- Turns a toy drone's shoulder: it sits on the end of a shaft, and drives a sprung fork on the arm.
- Shaft: steel hexagon, 2 mm across flats. Datum z = 0 lies 1.4 mm short of the shaft's front end.
- Bearing: a split plastic seat, 4.4 across, in a rib from z = -2.2 to -0.8. The crank runs in it and carries the shaft's end.
- On one of the two shafts, a clutch part must be pushed to z = -3.5 and held there.
- The arm's axis is parallel, 23 mm away. 135 degrees of shaft must swing the arm 45, with the crank square to the fork at both ends.
- The fork's two wires are 3.0 mm apart, at z = 3.4 and 7.8.
- The fork yields at 130 N mm about the arm's axis at most.
- A second shaft, 12 mm away, turns the opposite way with the same part.
- 200,000 a year.

Square to the fork at both ends means cos 67.5° = r / 23, so the throw is 8.8 mm.

It is one acetal moulding, because it is both lever and journal, and acetal slides well in a plastic seat and on steel wire. The journal is 4.2 mm across, with 0.2 of play. Its tail ends at z = -3.5, so pressing the crank home also sets the clutch. A collar of 5.4 mm stands 0.4 proud of the web and keeps the web off the rib.

The hexagon bore is 0.06 mm tight and blind; the shaft's end at its bottom sets the depth.

A pin drives the fork. It is 2.9 mm thick, which leaves 0.1 between the wires, and reaches z = 8.5, past both of them. The worst push comes at mid-stroke, 14.2 mm from the arm's axis: 130 / 14.2 = 9.2 N. At the far wire, 5.6 mm above the 2.2 mm web, that bends the pin's root with about 21 MPa, well within acetal's strength.

CAD program (CadQuery, mm):

```python
"""Crank. It is pressed home on its shaft, and on one of the two shafts its tail pushes the clutch part to its place."""

import math
import cadquery as cq

DRAFT = 0.7
LEAD_IN = 0.3
SHOULDER_RIBS = (43.7, 66.7)
HEX = 2
HEX_X = -35.4
HEX_L = 82
JOURNAL_D = 4.2
CRANK_R, CRANK_PIN_D, CRANK_PIN_L, CRANK_X, CRANK_WEB, CRANK_TAIL_X = 8.8, 2.9, 6.3, 45.2, 2.2, 41.7


def hexagon_bore(mouth, end):
    """A press fit on the hexagon shaft, with its lead-in."""
    bore = (
        cq.Workplane("XY", origin=(0, 0, mouth))
        .polygon(6, 2 * (HEX - 0.06) / math.sqrt(3))
        .extrude(end - mouth)
    )
    r, depth = (HEX - 0.1) / 2, 2 * LEAD_IN
    lead_in = (
        cq.Workplane("XZ")
        .polyline([(0, mouth), (r + depth * math.tan(math.radians(30)), mouth), (r, mouth + depth), (0, mouth + depth)])
        .close()
        .revolve(360, (0, 0, 0), (0, 1, 0))
    )
    return bore.union(lead_in)


shoulder, tail = SHOULDER_RIBS[0] + 1.1 - CRANK_X, CRANK_TAIL_X - CRANK_X

web = (
    cq.Workplane("XY")
    .circle(2.9)
    .extrude(CRANK_WEB)
    .union(cq.Workplane("XY").center(CRANK_R / 2, 0).slot2D(CRANK_R + 4.8, 4.8).extrude(CRANK_WEB))
)
journal = (
    cq.Workplane("XZ")
    .polyline([
        (0, tail),
        (JOURNAL_D / 2, tail),
        (JOURNAL_D / 2, shoulder),
        (5.4 / 2, shoulder),
        (5.4 / 2 - shoulder * math.tan(math.radians(DRAFT)), 0),
        (0, 0),
    ])
    .close()
    .revolve(360, (0, 0, 0), (0, 1, 0))
)
pin = (
    cq.Workplane("XY")
    .center(CRANK_R, 0)
    .circle(CRANK_PIN_D / 2)
    .extrude(CRANK_WEB + CRANK_PIN_L)
    .faces(">Z")
    .edges()
    .chamfer(LEAD_IN)
)

result = web.union(journal).union(pin).cut(hexagon_bore(tail, HEX_X + HEX_L - CRANK_X))
```
